If the peroxide tank of a mobile robot is overfilled, this pipe must lead the excess to the floor before it reaches the fan's air duct. Heights count from the tank's floor: the full mark is at 235 mm and a hard stop raises a 30 mm wave; the duct's mouth is at 287; the motors' undersides are 231 below and the ground 256 below. The pipe is joined leak-tight into a 20.2 mm hole through the tank's 8 mm polypropylene bottom, passes down inside a drainpipe of 25 mm bore, and ends in a duckbill valve for 20 mm pipe that hangs 19.5 mm below its end and must open lower than the motors. Inside the tank it also guides a ring float, which lifts with only about 1 N. Twenty are needed a year.

Welding is the sure way to seal a pipe into a polypropylene plate, so the pipe is polypropylene too, and it stands up to 6% peroxide. Stock pipe of 20 by 2 mm suits hole and duckbill, leaves a 16 mm bore, and runs 2.5 mm clear inside the drainpipe. All it needs is a saw cut at each end.

The length follows from two heights. The mouth stands 275 mm above the tank's floor: 10 over the crest of the wave, so braking spills nothing, and 12 under the air duct. The lower end is 218 mm below the tank's floor, which puts the duckbill's lips about 6 mm under the motors and 18 off the ground. Together that is 493 mm. One straight piece leaves no joint in the electronics bay, and its smooth side serves as the float's guide.

The part in CadQuery (millimetres):

```python
"""Overflow pipe. It stands on z = 0 with its lower end, which lies 218 below the tank's floor.

The heights below count from the ground, only OVERFLOW_LEVEL from the tank's floor.
"""

import cadquery as cq

SKIRT_Z, SKIRT_H, SLOT_H = 68, 98, 25
CABINET_Z = SKIRT_Z + SKIRT_H + SLOT_H
PROFILE = 20
FLOOR_T = 2
RAIL_Z = CABINET_Z + FLOOR_T + PROFILE / 2
PLATE_T = 8
LEG_L = 35
RAIL_TOP = RAIL_Z + PROFILE / 2
TANK_Z = RAIL_TOP + LEG_L
TANK_FLOOR = TANK_Z + PLATE_T
OVERFLOW_LEVEL = 275
OVERFLOW_D, OVERFLOW_WALL, OVERFLOW_Z = 20, 2, 38  # its duckbill ends below the motors
OVERFLOW_L = TANK_FLOOR + OVERFLOW_LEVEL - OVERFLOW_Z
d = OVERFLOW_D
wall = OVERFLOW_WALL
length = OVERFLOW_L

result = cq.Workplane("XY").circle(d / 2).circle(d / 2 - wall).extrude(length)
```
